A 25 kg helicopter stands on two bent tube legs, each held by two of these, so 160 a year.

The leg is a 16 mm tube with a 2 mm wall, level where it crosses under the body, with a 5.1 mm cross hole that runs fore and aft through its centre. From the tube's axis, the side frame's lower edge is 35 mm up. The frame has two 4.5 mm holes 43 mm up, 7 mm to either side of the tube's centre. Its outer face lies 7 mm inboard of the cross hole. The ends of the leg are already bent when it is fitted.

In a hard landing one post takes 613 N upward, and 150 N fore and aft from a foot 200 mm below the tube. The leg must not swing. Grit and wet grass are normal.

The bent leg is easiest to fit from the side, so the post is a fork that drops astride the tube. I mill it from 6061 bar, 26 mm wide and 14 mm thick, so its middle falls on the leg's cross hole. The round seat takes the landing's upward push directly. Tines 4.95 mm thick reach 8 mm below the tube's axis. Slot and seat are 16.1 mm wide: at the tube's own 16 mm, a tube a few hundredths over size wouldn't go in.

An M5 bolt runs fore and aft through tines and tube. It stops the swing: 150 N x 200 mm = 30 N m, or 2.1 kN on each wall of the tube.

Above the fork the post has a waist 17 mm wide, then widens again for two M4 bolts through the frame. The waist bends with 33 N m / 674 mm³ = 49 MPa, well under 6061's yield. At the frame the moment is 36 N m and puts about 2.6 kN on each M4 bolt; half of the upward push brings the worse one to 2.9 kN. Clamping carries only about 4 kN x 0.2 = 0.8 kN of that, so in a hard landing the post slips until the bolts bear on their holes. With 4.5 mm holes in both post and frame that would be 0.5 mm at 7 mm from the middle, or 4°, and 17 mm at the foot: the leg would swing. So the post's M4 holes are 4.1 mm, and I ask the frame's designer to bring the frame's two down from 4.5 to 4.1 mm as well. Together that leaves 0.1 mm, or 0.8° and 3.5 mm at the foot, at most. Until the frame's holes are changed it is 0.3 mm, or 2.5° and 10 mm: the leg can still swing. The inside corners are rounded for the cutter.

CAD program (FreeCAD, mm):

```python
"""Leg post."""

import math
import FreeCAD as App
import Part
from FreeCAD import Vector

LEG_BOLT_D = 4.1  # close on M4 against swing; the frame's holes, still 4.5, must come down to this too
LEG_TOP = 203
LEG_D = 16
LEG_SEAT_D = LEG_D + 0.1  # lets in a tube a few hundredths over size
LEG_POST, LEG_BOLT_Z, LEG_BOLT_X, LEG_FORK, LEG_PIN_D = (26, 14), 246, 7, 8, 5.1
X = Vector(1, 0, 0)
SIDES = (-1, 1)


def outline(corners):
    """A polygon with rounded corners; the third number is that corner's own radius."""
    points = [Vector(x, y, 0) for x, y, r in corners]
    arcs = []
    for i, (x, y, r) in enumerate(corners):
        corner = points[i]
        back = (points[i - 1] - corner).normalize()
        ahead = (points[(i + 1) % len(points)] - corner).normalize()
        inward = (back + ahead).normalize()
        angle = back.getAngle(ahead) / 2
        reach = r / math.tan(angle)
        arcs.append((corner + back * reach, corner + inward * (r / math.sin(angle) - r), corner + ahead * reach))
    edges = []
    for i, (start, middle, end) in enumerate(arcs):
        edges.append(Part.LineSegment(arcs[i - 1][2], start).toShape())
        edges.append(Part.Arc(start, middle, end).toShape())
    return Part.Face(Part.Wire(edges))


def make_leg_post():
    """A fork astride the leg, whose axis runs along z, with y up; a bolt through both keeps the leg from swinging."""
    width, thick = LEG_POST
    top = LEG_BOLT_Z - LEG_TOP
    half = [(width / 2, -LEG_FORK, 2), (width / 2, 11, 2), (8.5, 16, 4), (8.5, 24, 4), (width / 2, 32, 4), (width / 2, top + 7, 4)]
    profile = outline(half + [(-x, y, r) for x, y, r in half[::-1]])
    block = profile.translated(Vector(0, 0, -thick / 2)).extrude(Vector(0, 0, thick))

    # the leg's seat, open at the foot of the fork
    r = LEG_SEAT_D / 2
    arc = Part.Arc(Vector(r, 0, -thick), Vector(0, r, -thick), Vector(-r, 0, -thick)).toShape()
    sides = Part.makePolygon([
        Vector(-r, 0, -thick),
        Vector(-r, -2 * LEG_FORK, -thick),
        Vector(r, -2 * LEG_FORK, -thick),
        Vector(r, 0, -thick),
    ])
    seat = Part.Face(Part.Wire([arc] + sides.Edges)).extrude(Vector(0, 0, 2 * thick))
    block = block.cut(seat)

    for s in SIDES:
        block = block.cut(Part.makeCylinder(LEG_BOLT_D / 2, 2 * thick, Vector(s * LEG_BOLT_X, top, -thick)))
    return block.cut(Part.makeCylinder(LEG_PIN_D / 2, 2 * width, Vector(-width, 0, 0), X))


result = make_leg_post()
Part.show(result)
```
